Eight microtubes (body 10.8 mm, rim 13, 40 long, up to 4 g) spin in this piece at 10,000 rpm, with their tips at least 47 mm from the axis, for 5,300 g. It sits on a hub with a 12 mm square, 0.8 mm corners and 0.6° draft, on a 20° cone that is 16.8 mm across at z 0; two sprung tabs on the hub catch a flat face at z 12.5 and rise to z 19.5, where two fingers must reach them. The bowl around it has a radius of 52.7 mm at z 2.5 and 50.5 at z −12.5, and the lid leaves a radius of 58 mm at z 7 and 36 at z 33. It is washed in detergent or ethanol and sometimes autoclaved at 121 °C; 10,000 a year.

Each full tube pulls outward with 0.004 × 1,047² × 0.036 = 158 N, so stiffness and heat resistance lead to PA6 with 30% glass.

The holes are 11.1 mm, with 0.5 mm lead-ins, on a circle of 21.6 mm radius. That leaves more than 3 mm between rims. Tilted 40°, the tubes reach about 47 mm.

A tube's centre of mass hangs beyond the skirt's hem and levers it outward. A saddle 5 mm wide therefore supports each tube, the dish is 4.3 mm thick, and the skirt, joined to it inside by a 2 mm radius, grows to about 5 mm at its hem. The peak stress is estimated at under a third of yield, to be proved by an overspeed test.

The dish opens at 45° round the hub, with room for two fingers. A cone in the foot centres the rotor, and its square has 0.1 mm of play.

Every side of a tilted hole faces either up or down, so two mould plates meet inside the holes and no slides are needed.

CAD program (CadQuery, mm):

```python
"""Tube rotor."""

import math
import cadquery as cq

DRAFT = 0.6
HUB_W = 12
HUB_FOOT = 0.5
CONE_R, CONE_ANGLE, SOCKET_H = 8.4, 20, 7.5  # the seat that centres a rotor and leads it on
SEAT_H = 12.5
SQUARE_PLAY = 0.1
PLACES, TUBE_HOLE, TUBE_R, TUBE_TILT, LEAD_IN = 8, 11.1, 21.6, 40, 0.5  # hole for 1.5 and 2 ml tubes, whose floors lie at r 47.5
ROTOR_R, ROTOR_TOP_R, ROTOR_H, ROTOR_BEAD, ROTOR_HEM, ROTOR_FLOOR_R, DISH_TILT = 42, 31.7, 29, 3.4, 15, 10.8, 45
DISH_T, HEM_T, APEX_R, CRADLE_W = 4.3, 5.8, 2, 5
ROTOR_FOOT = 2.6
TUBE_AT = cq.Location((TUBE_R, 0, SEAT_H + TUBE_R - ROTOR_FLOOR_R), (0, -TUBE_TILT, 0))


def tan(degrees):
    return math.tan(math.radians(degrees))


def seat(play, height, cone_top):
    """The square that drives a rotor, on the cone that centres it."""
    square = cq.Sketch().rect(HUB_W + play, HUB_W + play).vertices().fillet(0.8)
    cone = cq.Solid.makeCone(
        CONE_R + HUB_FOOT * tan(CONE_ANGLE),
        CONE_R - cone_top * tan(CONE_ANGLE),
        HUB_FOOT + cone_top,
        pnt=cq.Vector(0, 0, -HUB_FOOT),
    )
    return cq.Workplane("XY").placeSketch(square).extrude(height, taper=DRAFT).union(cone)


def make_tube_rotor():
    dish_r, under = ROTOR_FLOOR_R + ROTOR_H - SEAT_H, SEAT_H - DISH_T
    knee, roof = ROTOR_FLOOR_R + DISH_T * tan(DISH_TILT / 2), ROTOR_H - DISH_T
    apex, hem, crease = (knee + roof - under, roof), (ROTOR_R - 0.1, ROTOR_HEM + 1.6), (ROTOR_TOP_R + 0.7, ROTOR_H - ROTOR_BEAD)
    sleeve_r = CONE_R + ROTOR_FOOT
    sleeve_top = (sleeve_r + 0.2 * under / (SEAT_H - 1), under)

    # a saddle under the skirt bears each tube's side
    cradle_h = roof - ROTOR_HEM
    spread = 2 * cradle_h * tan(DRAFT)
    cradle = (
        cq.Workplane("XY", origin=(TUBE_R + 4.5 + 20 / 2, 0, ROTOR_HEM))
        .rect(20, CRADLE_W)
        .workplane(offset=cradle_h)
        .rect(20 + spread, CRADLE_W + spread)
        .loft()
        .intersect(
            cq.Workplane(obj=cq.Solid.makeCone(ROTOR_R - 1.5, apex[0] + 1.5, cradle_h, pnt=cq.Vector(0, 0, ROTOR_HEM)))
        )
    )

    section = (
        cq.Sketch()
        .polygon([
            (0, SEAT_H), (0, 0), (sleeve_r, 0), sleeve_top, (knee, under), apex,
            (ROTOR_R - HEM_T, ROTOR_HEM), (ROTOR_R, ROTOR_HEM), hem, crease,
            (ROTOR_TOP_R, ROTOR_H), (dish_r, ROTOR_H), (ROTOR_FLOOR_R, SEAT_H), (0, SEAT_H),
        ])
        .vertices(">Y")
        .fillet(2.5)
        .reset()
    )
    for corner, radius in ((hem, 2), (crease, 0.8), ((ROTOR_FLOOR_R, SEAT_H), 1.5), (apex, APEX_R), (sleeve_top, 0.8)):
        section = section.vertices(cq.selectors.NearestToPointSelector((*corner, 0))).fillet(radius).reset()

    rotor = (
        cq.Workplane("XZ")
        .placeSketch(section)
        .revolve(360, (0, 0, 0), (0, 1, 0))
        .cut(seat(SQUARE_PLAY, SEAT_H + 1, SOCKET_H))
    )

    tube = cq.Workplane(cq.Plane(TUBE_AT)).workplane(offset=2).circle(TUBE_HOLE / 2).extrude(-ROTOR_H)
    angles = [i * 360 / PLACES for i in range(PLACES)]
    for angle in angles:
        rotor = rotor.union(cradle.rotate((0, 0, 0), (0, 0, 1), angle))
    for angle in angles:
        rotor = rotor.cut(tube.rotate((0, 0, 0), (0, 0, 1), angle))

    dish = (
        rotor.faces()
        .filter(lambda f: len(f.innerWires()) >= PLACES - 1)
        .sort(lambda f: f.BoundingBox().zmin)[-1]
    )
    return dish.edges("%BSPLINE").chamfer(LEAD_IN)


result = make_tube_rotor()
```
